Two of these magnetise the stator of a 230 V series motor, each with 132 turns round one pole and carrying 5.6 A in a stream of fan air, so 400,000 are needed a year. Measured from the shaft axis, each side lies in a slot between 13 and 28.5 mm high, whose outer wall is 28.5 mm from the pole's centre plane and whose inner wall slopes from 22.5 mm at the bottom to 11.6 mm at the top, with the top corners rounded to 11 mm outside and 2.5 mm inside; film 0.25 mm thick lines the slot and stands 2.5 mm past each end of the 37 mm core. The wound stator is slid over a 48 mm armature that then turns inside it, and beyond the core there is room out to 37.5 mm radius, 29 mm either side of that plane and for 27 mm of length.

Enamelled copper wire of 0.8 mm is wound by machine round the pole and then varnished. The 132 turns hold 132 x 0.503 = 66 mm² of copper, a little under half of the slot, which a winding machine can lay. At 5.6 / 0.503 = 11 A/mm² the coil depends on the fan's air.

The sides follow the slot, 0.25 mm inside its walls where the film lies, and keep that section for 2.5 mm past the core so that the film still separates wire from iron at the edge.

Ends running straight across would block the bore. They arch instead, between 26 and 36 mm radius, which leaves 2 mm to the armature when the stator slides over it and while it turns. Each end stands 15 mm out of the core. Beyond the film that gives the crossing wires a bundle 10 mm thick and 12.5 mm high, with 4 mm corners.

The part in build123d (millimetres):

```python
"""Field coil. Two sides in the slots, and two ends arched over the armature; its middle lies at z = 0."""

from build123d import *

STACK = 37
STATOR_R = 45.3
FIELD_SLOT = [(28.5, 13), (28.5, 28.5, 11), (11.6, 28.5, 2.5), (22.5, 13)]
FILM = 0.25
LINER_OUT = 2.5
COIL_R, COIL_THICK, COIL_OUT, COIL_FROM = 31, 10, 15, 13.5


def rounded_line(corners, close):
    """A line through corners (x, y) or (x, y, radius)."""
    wire = Wire.make_polygon([c[:2] for c in corners], close=close)
    with BuildLine() as line:
        add(wire)
        for x, y, radius in (c for c in corners if len(c) == 3):
            fillet(line.vertices().sort_by_distance((x, y))[0], radius)
    return line.wire()


def outline(corners):
    face = Face(rounded_line(corners, True))
    return face if face.normal_at().Z > 0 else Face(rounded_line(corners[::-1], True))


long = STACK + 2 * COIL_OUT
with BuildSketch() as slots:
    add(outline(FIELD_SLOT))
    offset(amount=-FILM)
    mirror(about=Plane.YZ)
with BuildPart() as coil:
    with BuildSketch(Plane.XZ):
        with Locations((COIL_R, 0)):
            RectangleRounded(COIL_THICK, long, 4)
    revolve(axis=Axis.Z, revolution_arc=180)
    with BuildSketch(Plane.XZ.offset(-COIL_FROM)):
        RectangleRounded(2 * (FIELD_SLOT[0][0] - FILM), long + 2, 12)
    extrude(amount=-COIL_R, mode=Mode.INTERSECT)
    with BuildSketch():
        Circle(STATOR_R)
        add(slots.sketch, mode=Mode.SUBTRACT)
    extrude(amount=STACK / 2 + LINER_OUT, both=True, mode=Mode.SUBTRACT)

result = coil.part
```
